Front cover of a pneumatic clamp cylinder: it closes the barrel, guides the rod and carries the hinge. 4,000 a year; 1.0 MPa; weld spatter. Datum: barrel's end face, forward positive, mm. Angles start opposite the hinge.

- Barrel: 74 outside; 67 bore to -4.3, then M66x1.5 to -11.5, timed in both pieces to bring their ports in line within 3 degrees; 63x2 O-ring; 150 N m by 36 mm spanner.
- Piston's 52 mm stop disc: -6.
- Rod 20: bush 28x15 from +22.5, then seal 26x5 with 23 mm wiper, then 22.4 mm scraper.
- Hinge: 12 mm pin, +22, 35 off-axis, 3.3 kN; lug 19 thick, radius 15; two 15x9.5 bushes, flanges 16.6x1.5.
- Linked G1/4 ports: +19, at -90, 0 and 90 degrees; 10x5 check valve in the first.
- Speed needle: +11, 45 degrees; 5 mm seat 16 off-axis, M7x0.75, 12 mm head, 15 mm circlip.
- Switch rod: M4 beside each port, +4.5, 12 aside toward falling angles, seat 33.5 off-axis.

Ears, nose and port bosses suit one casting. A356 is gravity die cast along the rod's axis, with 2 degrees of draft, 1 degree on the ears, and 1 mm of stock for turning.

A 19.5 mm slot clears the lug and leaves two ears of 10.25 mm. Half the pin load, 15.5 mm from the slot's floor, gives 13 MPa at their 34 mm root. Counterbores of 17 by 2 mm sink the bushes' flanges.

Air enters through the 30 mm throat round the rod. With the stop disc seated, it would push only on that throat, so a groove 8 mm wide and 1.5 mm deep crosses the stop face and leads it outward.

Drillings of 5.5 mm link the ports. A spot face at the needle leaves a machined 1.1 mm lip over the circlip, whatever the cast skin does. The rod bush stops on the step to the seal's gland. Flats 35.8 mm apart on the nose take the spanner.

CAD program (CadQuery, mm):

```python
"""Rod cover.

z runs forward along the rod from the barrel's closed end, so the brief's datum, the barrel's end face, is at z = 156.
The hinge is at -x; an angle counts from +x toward +y.
"""

from math import cos, radians, sin, tan
import cadquery as cq

ROD_D = 20
LEAD_IN = 0.5
PLAY = 0.06
DRILL_POINT = 140
BARREL_D = 74
BARREL_L = 156
MOUTH_D = 66
PILOT_D = 67
PILOT_L = 2.2
GASKET_GROOVE_D = 63.7
GASKET_GROOVE_W = 2.6
GASKET_Z = BARREL_L - PILOT_L - GASKET_GROOVE_W
PORT_D = 13.157
PORT_DRILL = 11.8
PORT_THREAD_END, PORT_FLOOR = 23.5, 21
OPEN_PORT, PLUGGED_PORTS = -90, (0, 90)
PORT_ANGLES = (OPEN_PORT, *PLUGGED_PORTS)
FRONT_PORT_Z, FRONT_FACE, FRONT_FLAT_Z = 175, 34.5, 165.5
GALLERY_D, GALLERY_MEET, GALLERY_ASIDE = 5.5, 19, 2.4  # they link the ports; 500 mm/s asks for 8 mm2 effective
CHECK_D = 10
CHECK_L = 5
CHECK_WAY = 6.5
CHECK_DRILL = 9.8
SPEED_ANGLE = 45
FRONT_NEEDLE_Z = 167
SPEED_ORIFICE = 5
NEEDLE_SEAT, NEEDLE_BORE, NEEDLE_BORE_FLOOR, SEAL_RAMP = 16, 12, 25.5, 30
CHAMBER_D, CHAMBER_FLOOR, CHAMBER_W = 9, 16.5, 3.5  # the air's way round the needle
NEEDLE_THREAD, NEEDLE_PITCH, NEEDLE_THREAD_END = 7, 0.75, CHAMBER_FLOOR + CHAMBER_W
RECESS_D = 15
RECESS_FLOOR = 31.5
KEEPER_T = 1
CLIP_GROOVE_D = 15.7
CLIP_GROOVE_W = 1.1
CLIP_HEIGHT = RECESS_FLOOR + KEEPER_T
NEEDLE_SPOT_D, CLIP_LIP = 17, 1.1  # in the cast cover a spot face ends the lip over the circlip, at DIN 472's edge margin
NEEDLE_SPOT_FACE = CLIP_HEIGHT + CLIP_GROOVE_W + CLIP_LIP
SPIGOT_Z, STOP_Z, STOP_D = 145, 150, 54
RIM_Z, FLANGE_Z = 162, 164
BOSS_W, BOSS_Z, BOSS_END_D, PAD_D, NEEDLE_BOSS_Z = 33, 186, 67, 20, 178
NOSE_D, NOSE_Z, TIP_D, TIP_Z = 40, 202, 30, 205
NOSE_FLATS, NOSE_FLATS_Z, NOSE_FLATS_R = 35.8, 187, 4.2  # milled parallel, for a 36 mm spanner to ISO 691
THROAT_D = (30, 28.6)
AIR_GROOVE_L, AIR_GROOVE_W, AIR_GROOVE_DEPTH = 56, 8, 1.5  # lets air under the piston at the stroke's end
BUSH_D, BUSH_Z, BUSH_L = 28, 178.5, 15
ROD_SEAL_D = 26
GLAND_L = 5.5
GLAND_Z = BUSH_Z + BUSH_L
SCRAPER_SEAT_D, LIP_D, LIP_Z = 23, 20.6, 203.5
CAST_DRAFT, EAR_DRAFT, CAST_STOCK, CAST_R = 2, 1, 1, 1.5
SLOT_W = 19.5
FORK_W = 40
EYE_R = 15
PIVOT_X, PIVOT_Z = -35, 178
EAR_Z, EAR_HEEL_X, EAR_SLANT, EAR_ROOT_X = 159, -41, 30, -10
SLOT_FLOOR_X, SLOT_Z, SLOT_CORNER = -19.5, 158.5, 5.2
PIVOT_BUSH_D = 15
PIVOT_SINK_D = 17
PIVOT_SINK = 2
SEAT_Y, SEAT_Z, SEAT_D, SEAT_FACE = -12, 160.5, 8, 33.5  # one beside each port
M4_DRILL = 3.3
M4_MOUTH = 4.6
SEAT_THREAD_L = 6.5
SEAT_DRILL_L = 8.5
BARREL_R = BARREL_D / 2


def slope(angle):
    return tan(radians(angle))


def turned(*corners):
    """A round piece about z, from the (diameter, z) corners of its half section."""
    return (
        cq.Workplane("XZ")
        .polyline([(d / 2, z) for d, z in corners])
        .close()
        .revolve(360, (0, 0, 0), (0, 1, 0))
    )


def radial(angle, z, height=0, aside=0):
    """A place whose z points away from the rod's axis."""
    return (
        cq.Location((0, 0, 0), (0, 0, 1), angle)
        * cq.Location((height, aside, z))
        * cq.Location((0, 0, 0), (0, 1, 0), 90)
    )


FRONT_SEATS = [radial(angle, SEAT_Z, aside=SEAT_Y) for angle in PORT_ANGLES]


def drill_tip(d, angle=DRILL_POINT):
    return d / 2 / slope(angle / 2)


def drilled(d, depth):
    """The room that a twist drill leaves, from z = 0 along +z."""
    return turned((0, 0), (d, 0), (d, depth), (0, depth + drill_tip(d, 118)))


def port_room(face):
    return turned(
        (0, PORT_FLOOR), (PORT_DRILL, PORT_FLOOR), (PORT_DRILL, PORT_THREAD_END), (PORT_D, PORT_THREAD_END),
        (PORT_D, face), (0, face))


def check_room():
    shoulder = PORT_FLOOR - CHECK_L
    return turned(
        (0, ROD_D / 2), (CHECK_WAY, ROD_D / 2), (CHECK_WAY, shoulder), (CHECK_DRILL, shoulder),
        (CHECK_DRILL, shoulder + LEAD_IN), (CHECK_D, shoulder + LEAD_IN),
        (CHECK_D, PORT_FLOOR - 0.3), (CHECK_D + 0.6, PORT_FLOOR), (0, PORT_FLOOR))


def needle_room(orifice):
    core = NEEDLE_THREAD - NEEDLE_PITCH
    room = turned(
        (0, ROD_D / 2), (orifice, ROD_D / 2), (orifice, NEEDLE_SEAT), (core, NEEDLE_SEAT), (core, CHAMBER_FLOOR),
        (CHAMBER_D, CHAMBER_FLOOR), (CHAMBER_D, NEEDLE_THREAD_END),
        (NEEDLE_THREAD, NEEDLE_THREAD_END), (NEEDLE_THREAD, NEEDLE_BORE_FLOOR), (NEEDLE_BORE, NEEDLE_BORE_FLOOR),
        (NEEDLE_BORE, RECESS_FLOOR - drill_tip(LEAD_IN, 2 * SEAL_RAMP)), (NEEDLE_BORE + LEAD_IN, RECESS_FLOOR),
        (RECESS_D, RECESS_FLOOR), (RECESS_D, BARREL_R + 1), (0, BARREL_R + 1))
    clip_groove = cq.Workplane("XY", origin=(0, 0, CLIP_HEIGHT)).circle(CLIP_GROOVE_D / 2).extrude(CLIP_GROOVE_W)
    return room.union(clip_groove)


def seat_room():
    """A spot-faced M4 hole for the switch rod."""
    thread_end, drill_end = SEAT_FACE - SEAT_THREAD_L, SEAT_FACE - SEAT_DRILL_L
    return turned(
        (0, drill_end - drill_tip(M4_DRILL)), (M4_DRILL, drill_end), (M4_DRILL, thread_end), (4, thread_end),
        (4, SEAT_FACE - (M4_MOUTH - 4) / 2), (M4_MOUTH, SEAT_FACE), (SEAT_D, SEAT_FACE), (SEAT_D, BARREL_R + 1),
        (0, BARREL_R + 1))


def galleries(port_z, face, needle_z):
    """Start and end of the four drillings that go in at the ports' mouths and meet in pairs between them."""
    ways = []
    for angle, z in ((SPEED_ANGLE, needle_z), (-SPEED_ANGLE, port_z)):
        end = cq.Plane(radial(angle, z, GALLERY_MEET)).origin
        for port in (angle - SPEED_ANGLE, angle + SPEED_ANGLE):
            mouth = cq.Plane(radial(port, port_z, face))
            toward = (end.projectToPlane(mouth) - mouth.origin).normalized()
            ways.append((mouth.origin - toward * GALLERY_ASIDE, end))
    return ways


def air_ways(port_z, face, needle_z):
    """The rooms at one end: three ports, their galleries, the speed needle's and the check valve's."""
    rooms = [port_room(face).val().moved(radial(angle, port_z)) for angle in PORT_ANGLES]
    rooms.append(check_room().val().moved(radial(OPEN_PORT, port_z)))
    rooms.append(needle_room(SPEED_ORIFICE).val().moved(radial(SPEED_ANGLE, needle_z)))
    for start, end in galleries(port_z, face, needle_z):
        way = end - start
        rooms.append(drilled(GALLERY_D, way.Length).val().moved(cq.Location(cq.Plane(start, None, way))))
    return rooms


def crown_r(z):
    """The radius of the cone that bounds the cover's bosses."""
    return BARREL_R - (BARREL_R - BOSS_END_D / 2) * (z - RIM_Z) / (BOSS_Z - RIM_Z)


def ear_walls():
    """The two drafted walls that the ears' outline is cut from."""
    top = PIVOT_Z + EYE_R + 1
    lean = slope(EAR_DRAFT)
    inner = SLOT_W / 2 - CAST_STOCK
    return (
        cq.Workplane("YZ")
        .polyline([
            (inner - (PIVOT_Z - EAR_Z) * lean, EAR_Z), (FORK_W / 2 + (PIVOT_Z - EAR_Z) * lean, EAR_Z),
            (FORK_W / 2 - (top - PIVOT_Z) * lean, top), (inner + (top - PIVOT_Z) * lean, top)])
        .close()
        .extrude(-(BARREL_D + EYE_R))
        .mirror("XZ", union=True)
    )


def cover_ears():
    shoulder = (PIVOT_X - EYE_R * cos(radians(EAR_SLANT)), PIVOT_Z - EYE_R * sin(radians(EAR_SLANT)))
    front = PIVOT_Z + EYE_R
    return (
        cq.Workplane("XZ", origin=(0, FORK_W, 0))
        .moveTo(PIVOT_X, front)
        .lineTo(EAR_ROOT_X - 1, front)
        .lineTo(EAR_ROOT_X, EAR_Z)
        .lineTo(EAR_HEEL_X, EAR_Z)
        .lineTo(*shoulder)
        .threePointArc((PIVOT_X - EYE_R, PIVOT_Z), (PIVOT_X, front))
        .close()
        .extrude(2 * FORK_W)
        .intersect(ear_walls())
        .faces("<Y or >Y")
        .edges()
        .filter(lambda edge: edge.Center().z > EAR_Z + 1)
        .fillet(0.8)
    )


def port_pad():
    """A round seat on a boss, along +z from the rod's axis, with stock on its face."""
    back = FRONT_PORT_Z - RIM_Z
    wide = PAD_D / 2 + 0.9
    narrow = wide - (back + PAD_D / 2) * slope(CAST_DRAFT)
    face, lean = FRONT_FACE + 0.4, PAD_D * slope(EAR_DRAFT)
    above = (
        cq.Workplane("XZ", origin=(0, PAD_D, 0))
        .polyline([(-PAD_D, face - lean), (PAD_D, face + lean), (PAD_D, BARREL_R + 1), (-PAD_D, BARREL_R + 1)])
        .close()
        .extrude(2 * PAD_D)
    )
    return (
        cq.Workplane("XY")
        .polyline([(-PAD_D / 2, -narrow), (back, -wide), (back, wide), (-PAD_D / 2, narrow)])
        .close()
        .extrude(BARREL_R)
        .edges("|Z")
        .edges("<X")
        .fillet(PAD_D / 2)
        .cut(above)
    )


def cover_nose():
    """The hub round the bush and the seal."""
    spread = 2 * (NOSE_Z - RIM_Z) * slope(CAST_DRAFT)
    return (
        turned(
            (0, RIM_Z), (NOSE_D + spread, RIM_Z), (NOSE_D, NOSE_Z), (TIP_D + 0.4, NOSE_Z), (TIP_D, TIP_Z), (0, TIP_Z))
        .edges(cq.selectors.RadiusNthSelector(0) + cq.selectors.RadiusNthSelector(2))
        .fillet(1)
    )


def cover_core():
    """The die's pin, which stands in the nose and leaves the spigot free for the feeder."""
    tip_d = LIP_D - 2 * CAST_STOCK
    root_d = tip_d - 2 * (TIP_Z - FLANGE_Z) * slope(CAST_DRAFT)
    return turned((0, FLANGE_Z), (root_d, FLANGE_Z), (tip_d, TIP_Z), (0, TIP_Z)).edges("<Z").fillet(2 * CAST_R)


def cover_casting():
    """The rod cover as it leaves the die."""
    back, shoulder, spigot = SPIGOT_Z - CAST_STOCK, BARREL_L - CAST_STOCK, PILOT_D / 2 + CAST_STOCK
    top = BOSS_Z + 0.1
    half, far = BOSS_W / 2, BARREL_R + 5
    corner = half + 2 * CAST_R
    bosses = (
        cq.Workplane("XY", origin=(0, 0, RIM_Z))
        .moveTo(-half, -far)
        .lineTo(half, -far)
        .lineTo(half, -corner)
        .tangentArcPoint((corner, -half), relative=False)
        .lineTo(far, -half)
        .lineTo(far, half)
        .lineTo(corner, half)
        .tangentArcPoint((half, corner), relative=False)
        .lineTo(half, far)
        .lineTo(-half, far)
        .close()
        .extrude(BOSS_Z - RIM_Z, taper=CAST_DRAFT)
        .edges(">Z")
        .fillet(CAST_R)
    )
    flange = cq.Workplane("XY", origin=(0, 0, back)).circle(BARREL_D).extrude(FLANGE_Z - back)
    # the speed needle's boss
    needle_boss = cq.Workplane("XY", origin=(0, 0, RIM_Z)).box(
        BARREL_R, BARREL_R, NEEDLE_BOSS_Z - RIM_Z, centered=False)
    crown = (
        turned(
            (0, back), (2 * spigot, back), (2 * (spigot + 0.4), shoulder), (2 * (crown_r(EAR_Z) - 0.15), shoulder),
            (2 * crown_r(EAR_Z), EAR_Z), (2 * crown_r(BOSS_Z), top), (0, top))
        .edges(cq.selectors.RadiusNthSelector(0) + cq.selectors.RadiusNthSelector(2))
        .fillet(CAST_R)
    )
    casting = (
        bosses.union(flange)
        .edges()
        .filter(lambda edge: abs(edge.Center().z - FLANGE_Z) < 0.01)
        .fillet(CAST_R)
        .union(needle_boss)
        .intersect(crown)
    )
    for angle in PORT_ANGLES:
        casting = casting.union(port_pad().val().moved(radial(angle, FRONT_PORT_Z)))
    return casting.union(cover_nose()).union(cover_ears()).cut(cover_core())


COVER_OUTSIDE = [
    (MOUTH_D - 2, SPIGOT_Z), (MOUTH_D, SPIGOT_Z + 1), (MOUTH_D, BARREL_L - PILOT_L), (PILOT_D - PLAY - 0.4, BARREL_L - PILOT_L),
    (PILOT_D - PLAY, BARREL_L - PILOT_L + 0.3), (PILOT_D - PLAY, BARREL_L), (BARREL_D - 0.2, BARREL_L), (BARREL_D + 1.8, BARREL_L + 1)]
COVER_INSIDE = [
    (STOP_D + 2 * LEAD_IN, SPIGOT_Z), (STOP_D, SPIGOT_Z + LEAD_IN), (STOP_D, STOP_Z), (THROAT_D[0], STOP_Z),
    (THROAT_D[1], BUSH_Z - 1), (BUSH_D, BUSH_Z), (BUSH_D, GLAND_Z), (ROD_SEAL_D, GLAND_Z),
    (ROD_SEAL_D, GLAND_Z + GLAND_L), (SCRAPER_SEAT_D, GLAND_Z + GLAND_L), (SCRAPER_SEAT_D, LIP_Z),
    (LIP_D, LIP_Z), (LIP_D, TIP_Z + 1)]

cover = cover_casting().cut(turned(
    (0, SPIGOT_Z - 2), (COVER_OUTSIDE[-1][0], SPIGOT_Z - 2), *COVER_OUTSIDE[::-1], *COVER_INSIDE, (0, TIP_Z + 1)))
cover = cover.cut(turned(
    (GASKET_GROOVE_D, GASKET_Z), (PILOT_D, GASKET_Z),
    (PILOT_D, GASKET_Z + GASKET_GROOVE_W), (GASKET_GROOVE_D, GASKET_Z + GASKET_GROOVE_W)))
cover = cover.cut(
    cq.Workplane("XY", origin=(0, 0, SPIGOT_Z))
    .slot2D(AIR_GROOVE_L, AIR_GROOVE_W, -SPEED_ANGLE)
    .extrude(STOP_Z + AIR_GROOVE_DEPTH - SPIGOT_Z)
)
for side in (1, -1):
    cover = cover.cut(
        cq.Workplane("XZ", origin=(EAR_ROOT_X, -side * NOSE_FLATS / 2, NOSE_FLATS_Z))
        .rect(NOSE_D, NOSE_D, centered=False)
        .extrude(side * 5)
        .edges("|Y")
        .fillet(NOSE_FLATS_R)
    )

port_flat = cq.Workplane("XY").box(BOSS_W, BOSS_W, 5, centered=(False, True, False)).translate((-BOSS_W, 0, 0))
for angle in PORT_ANGLES:
    cover = cover.cut(port_flat.val().moved(radial(angle, FRONT_FLAT_Z, FRONT_FACE)))
for room in air_ways(FRONT_PORT_Z, FRONT_FACE, FRONT_NEEDLE_Z):
    cover = cover.cut(room)
needle_spot = cq.Workplane("XY").circle(NEEDLE_SPOT_D / 2).extrude(5)
cover = cover.cut(needle_spot.val().moved(radial(SPEED_ANGLE, FRONT_NEEDLE_Z, NEEDLE_SPOT_FACE)))
for seat in FRONT_SEATS:
    cover = cover.cut(seat_room().val().moved(seat))

cover = cover.cut(
    cq.Workplane("YZ", origin=(SLOT_FLOOR_X, 0, SLOT_Z))
    .rect(SLOT_W, BARREL_D, centered=(True, False))
    .extrude(-BARREL_R)
    .edges("|X")
    .fillet(SLOT_CORNER)
)
pivot_room = turned(
    (0, -FORK_W / 2), (PIVOT_BUSH_D, -FORK_W / 2), (PIVOT_BUSH_D, -PIVOT_SINK - 0.3), (PIVOT_BUSH_D + 0.6, -PIVOT_SINK),
    (PIVOT_SINK_D, -PIVOT_SINK), (PIVOT_SINK_D, FORK_W / 2), (0, FORK_W / 2))
for side in (1, -1):
    cover = cover.cut(pivot_room.val().moved(
        cq.Location((PIVOT_X, side * FORK_W / 2, PIVOT_Z), (1, 0, 0), -side * 90)))

result = cover
```
